The moving scroll of our vacuum pump circles at 2 mm radius, 3,000 rpm, without turning. Measure from the housing's joint face and the crank pin's axis.

In front, its wall runs in a fixed channel 7.8 wide and 29 deep, five turns at 11.4 pitch. Leave 0.1 at flanks and 0.2 at both scrolls' tips. A PTFE strip 1.75 x 2 on a 1.5 sponge cord seals its tip.

Behind, two crank bearings, 47 outside and 28 long together, end 44 back, with a 1 mm shim ahead of them. Locknut and pin, 32 across, reach forward to 9. A retainer clamps the outer rings with four M4 on a 59 circle. A bellows flange, 140 outside, seats 16 back: six M4 on a 129 circle, two 4 mm pins, O-ring 100 x 2.5.

The surrounding room has an 80 mm radius, and gas must pass the rim. Thrust is 880 N forward or 1,200 N aft. The hub may reach 100 °C. Build rate: 3,000 a year.

Everything here orbits and must be counterweighted, so the material is aluminium: 6061-T6, forged for a dense blank, then turned and milled. The wall is 7.8 - 4 - 0.2 = 3.6 thick and stops 0.2 short of the channel's floor. Hard anodising suits the rubbing strips.

The plate's radius is 75. It swings out to 77 and leaves 3 mm for gas at the tightest point.

The load turns with the crank, so the outer rings must not creep. The hub is bored 46.95 for a 0.05 shrink. Aluminium outgrows steel by 11.6e-6 per K, so the fit lasts 0.05 / (47 x 11.6e-6) = 92 K, to about 110 °C. The hub ends 0.1 short of the bearings, so the retainer clamps the rings and not the hub.

A 40 mm recess clears the locknut and leaves 7.3 mm of plate in front of it. The hub's wall is 11.5 thick, enough to take the M4 threads between bore and outside.

The part in build123d (millimetres):

```python
"""Orbiting scroll."""

from math import cos, degrees, radians, sin, sqrt, tan
from build123d import *

CORE = {3: 2.5, 4: 3.3, 5: 4.2, 6: 5, 8: 6.8}  # tap drills
RUN_OUT = 3  # a tapped hole is drilled this much deeper than its thread
THROW, WALL_T, FLANK_GAP, WALL_H, TIP_GAP = 2, 3.6, 0.1, 29, 0.2
PITCH = 2 * (THROW + WALL_T + FLANK_GAP)
LAST = {1: 10, -1: 9}  # last half turn of the fixed (1) and the orbiting (-1) wall
GROOVE_SHORT = {1: 12, -1: 0}
GROOVE_W = 2
GROOVE_DEEP = 2.9
PINCH_W = 1.65
PINCH_STEP = 27
DOWEL_FIT = 0.02
BELLOWS_RING = 100
RING_W = 3.3
RING_DEEP = 1.9
PLATE_R, PLATE_Y, LAND_R, LAND_Y, HUB_R, HUB_Y = 75, 10, 71, 16, 35, 44
HUB_BOLT_R, NUT_ROOM_D, NUT_ROOM_Y = 29.5, 40, 7.5
CRANK = (20, 47, 14)
CRANK_SHIM = 1
HUB_BORE = CRANK[1] - 0.05
NIP = 0.1
HUB_L = HUB_Y - NIP
FRONT_RING = (140, 95, 5, 64.5)
TIMING_D, TIMING_L, TIMING_PROUD = 4, 12, 5  # pins at both flanges, which are welded in a jig, set the scrolls in phase


def polar(r, angle):
    return r * cos(radians(angle)), r * sin(radians(angle))


def ring_of(r, count, start=0):
    return [polar(r, start + 360 * i / count) for i in range(count)]


def slope(angle):
    return tan(radians(angle))


def outline(points):
    """A face from corners (x, y) or (x, y, radius)."""
    face = Face(Wire.make_polygon([p[:2] for p in points]))
    for x, y, r in (p for p in points if len(p) > 2):
        face = face.fillet_2d(r, [face.vertices().sort_by_distance((x, y, 0))[0]])
    return face if face.normal_at().Z > 0 else -face


def spin(points, plane=Plane.XZ, mode=Mode.ADD):
    """Revolves a profile of (radius, length) about the plane's upright axis."""
    revolve(plane * outline(points), Axis(plane.origin, plane.y_dir), mode=mode)


def prism(face, plane, amount, taper=0, mode=Mode.ADD):
    extrude(plane * face, amount, dir=plane.z_dir, taper=taper, mode=mode)


def holes(places, along, d, depth, point=False):
    profile = [(0, 0), (d / 2, 0), (d / 2, depth), (0, depth + point * d / 2 * slope(20))]
    tool = Solid.revolve(Plane.XZ * outline(profile), 360, Axis.Z)
    add([Plane(p, z_dir=along) * tool for p in places], mode=Mode.SUBTRACT)


def tapped(places, along, d, depth):
    holes(places, along, CORE[d], depth + RUN_OUT, point=True)
    holes(places, along, d, depth)


def groove(at, along, bore, width, depth):
    """An O-ring groove in a face."""
    plane = Plane(at, z_dir=along)
    add(Solid.make_cylinder(bore / 2 + width, depth, plane) - Solid.make_cylinder(bore / 2, depth, plane), mode=Mode.SUBTRACT)


def at_z(places, z):
    return [(x, y, z) for x, y in places]


UP = (0, 0, 1)
HUB_BOLTS = ring_of(HUB_BOLT_R, 4, 45)
FRONT_BOLTS = ring_of(FRONT_RING[3], 6, 30)
FRONT_PINS = [polar(FRONT_RING[3], a) for a in (0, 170)]


def wall_arc(side, offset, k, start, sweep):
    """An arc (start, middle, end, centre) that lies offset outside the middle of half turn k of the fixed (1) or the orbiting (-1) wall."""
    way = side * (-1) ** k
    centre, r = Vector(0, way * PITCH / 4), PITCH * (1 + k / 2) + offset
    return [centre + Vector(polar(r, start + share * sweep - 90 * way)) for share in (0, 0.5, 1)] + [centre]


def spiral(side, offset, first, last, short=0):
    return [wall_arc(side, offset, k, 0, 180 - short * (k == last)) for k in range(first, last + 1)]


def groove_runs(side):
    """The seal's groove is a chain of slots, whose round ends overlap and leave a pinch point between them."""
    runs, gap = [], sqrt(GROOVE_W ** 2 - PINCH_W ** 2)
    for k in range(LAST[side] + 1):
        r, sweep = PITCH * (1 + k / 2), 180 - GROOVE_SHORT[side] * (k == LAST[side])
        count = round(r * radians(sweep) / PINCH_STEP)
        runs += [wall_arc(side, 0, k, i * sweep / count, sweep / count - degrees(gap / r)) for i in range(count)]
    return runs


def seal_groove(side, floor):
    with BuildSketch(Plane.XY.offset(floor)) as chain:
        for run in groove_runs(side):
            SlotArc(Edge.make_three_point_arc(*run[:3]), GROOVE_W)
    return chain.sketch


def half_round(a, b):
    return Edge.make_three_point_arc(a, (a + b) / 2 + (b - a).cross(Vector(UP)) / 2, b)


def band(side, width, short=0):
    """A strip with round ends along a wall."""
    outer, inner = (spiral(side, o, 0, LAST[side], short) for o in (width / 2, -width / 2))
    ends = [half_round(inner[0][0], outer[0][0]), half_round(outer[-1][2], inner[-1][2])]
    return Face(Wire([Edge.make_three_point_arc(*a[:3]) for a in outer + inner] + ends))


PIN_Y = HUB_Y - 2 * CRANK[2]
HUB_IN = [(HUB_BORE / 2 + 0.5, -HUB_L), (HUB_BORE / 2, 0.5 - HUB_L), (HUB_BORE / 2, CRANK_SHIM - PIN_Y), (NUT_ROOM_D / 2, CRANK_SHIM - PIN_Y), (NUT_ROOM_D / 2, -NUT_ROOM_Y)]

with BuildPart() as part:
    spin([(0, -TIP_GAP), (PLATE_R, -TIP_GAP), (PLATE_R, -PLATE_Y), (LAND_R, -PLATE_Y, 0.8), (LAND_R, -LAND_Y), (HUB_R, -LAND_Y, 0.8), (HUB_R, -HUB_L),
          *HUB_IN, (0, -NUT_ROOM_Y)])
    prism(band(-1, WALL_T), Plane.XY.offset(-TIP_GAP), WALL_H)
    extrude(seal_groove(-1, WALL_H - TIP_GAP - GROOVE_DEEP), GROOVE_DEEP, dir=UP, mode=Mode.SUBTRACT)
    groove((0, 0, -LAND_Y), UP, BELLOWS_RING, RING_W, RING_DEEP)
    tapped(at_z(FRONT_BOLTS, -LAND_Y), UP, 4, 8)
    holes(at_z(FRONT_PINS, -LAND_Y), UP, TIMING_D - DOWEL_FIT, TIMING_L - TIMING_PROUD + 1.5, point=True)
    tapped(at_z(HUB_BOLTS, -HUB_L), UP, 4, 10)

result = part.part
```
